The housing encloses the back and edges of a robot's touchscreen. Measure from the centre of its outer back face: x across, y up, z toward the user.

The display is 495.6 × 292.2 mm. Its frame lies from z 10.3 to 24.5 and its glass reaches 26.5. It is held from behind by M4 screws at (±236, ±125). A 3 mm steel plate, up to 492 × 270 mm, lies between it and the housing's floor. Two 16 mm rods come through the back at (±140, 14) to meet that plate; being bent, they may sit a millimetre off. Two flat hands, 96 × 84 mm, bear on the back round the rods. Display plugs, 12.4 × 6.5 mm, pass at (±158, −2). A 2 mm acrylic bezel, 529 × 324 mm, lies round the glass and level with it. It rests on the display's frame and on a seat, an ABS frame cemented inside the rim from z 18.5 to 24.5.

Guests lean on the edge with up to 150 N, which the steel has to take in the end. Expect daily wiping. We make 100 a year.

This is a shallow tray, 535 × 330 × 27 mm, so I form it from ABS sheet over a simple tool. The wall comes out at 2.5 mm.

The depth follows from the display: the rim ends 0.5 mm above the glass and the bezel, and shields the bezel's edge. Inside, the rim stands about 17 mm clear of the display's frame at the sides and 16 mm above and below. The bezel covers that gap to within 0.5 mm of the rim.

The front 12 mm of the rim is nearly upright, with about 2° of draft to leave the tool. Behind it the flanks slope inward by some 14 mm, which makes the screen look thinner and helps the sheet to draw evenly. Edges are rounded by 8 mm outside, all but the front one. Guests lean on that, and trimming leaves it square, so its outer corner is then rounded by 1 mm.

The middle of the back stays flat for the hands and the steel plate. Its rod holes are 20 mm, which gives the bent rods 2 mm all round. The plugs get 16 mm holes and the M4 screws 4.5 mm.

The model, in CadQuery:

```python
"""Screen housing."""

import math
import cadquery as cq

SIDES = (1, -1)  # the two signs of x
CLEAR = {2.5: 2.7, 3: 3.4, 4: 4.5, 5: 5.5, 6: 6.6, 8: 9}


def pairs(*spots):
    return [(s * x, y) for x, y in spots for s in SIDES]


def fours(x, y):
    return pairs((x, y), (x, -y))


SCREEN_W = 535
SCREEN_H = 330
SCREEN_T = 27
SCREEN_R = 8
TRAY_WALL = 2.5
TRAY_RIM = 12
TRAY_SLOPE = 14
DISPLAY_SCREWS = fours(236, 125)
HANDS = pairs((140, 14))
HAND_WAYS = pairs((158, -2))
HAND_WAY_D = 16
HAND_HOLE = 20


def oblong(w, h, r, z):
    """A rounded rectangle's wire at height z."""
    x, y = w / 2, h / 2
    k = r * (1 - math.sqrt(0.5))
    return (
        cq.Workplane("XY", origin=(0, 0, z))
        .moveTo(x - r, -y)
        .threePointArc((x - k, -y + k), (x, -y + r))
        .lineTo(x, y - r)
        .threePointArc((x - k, y - k), (x - r, y))
        .lineTo(-x + r, y)
        .threePointArc((-x + k, y - k), (-x, y - r))
        .lineTo(-x, -y + r)
        .threePointArc((-x + k, -y + k), (-x + r, -y))
        .close()
        .val()
    )


def holes(spots, d, low, high):
    return cq.Workplane("XY", origin=(0, 0, low)).pushPoints(spots).circle(d / 2).extrude(high - low)


def tray_section(inset):
    """The screen housing's outside or, with an inset, its inside: a sloped back and a drafted rim."""
    shrink, lean = TRAY_SLOPE + inset * 0.42, 0.04 * TRAY_RIM
    levels = [(inset, shrink), (SCREEN_T - TRAY_RIM + inset * 0.4, lean + inset), (SCREEN_T, inset)]
    solid = cq.Solid.makeLoft(
        [oblong(SCREEN_W - 2 * d, SCREEN_H - 2 * d, SCREEN_R - inset, z) for z, d in levels], True
    )
    return (
        cq.Workplane(obj=solid)
        .edges()
        .filter(lambda e: any(abs(e.Center().z - z) < 0.01 for z, _ in levels[:2]))
        .fillet(SCREEN_R - inset)
    )


tray = (
    tray_section(0)
    .faces(">Z")
    .edges()
    .fillet(1)  # guests lean on the front edge
    .cut(tray_section(TRAY_WALL))
    .cut(holes(HANDS, HAND_HOLE, -1, 5))
    .cut(holes(HAND_WAYS, HAND_WAY_D, -1, 5))
    .cut(holes(DISPLAY_SCREWS, CLEAR[4], -1, 5))
)

result = tray
```
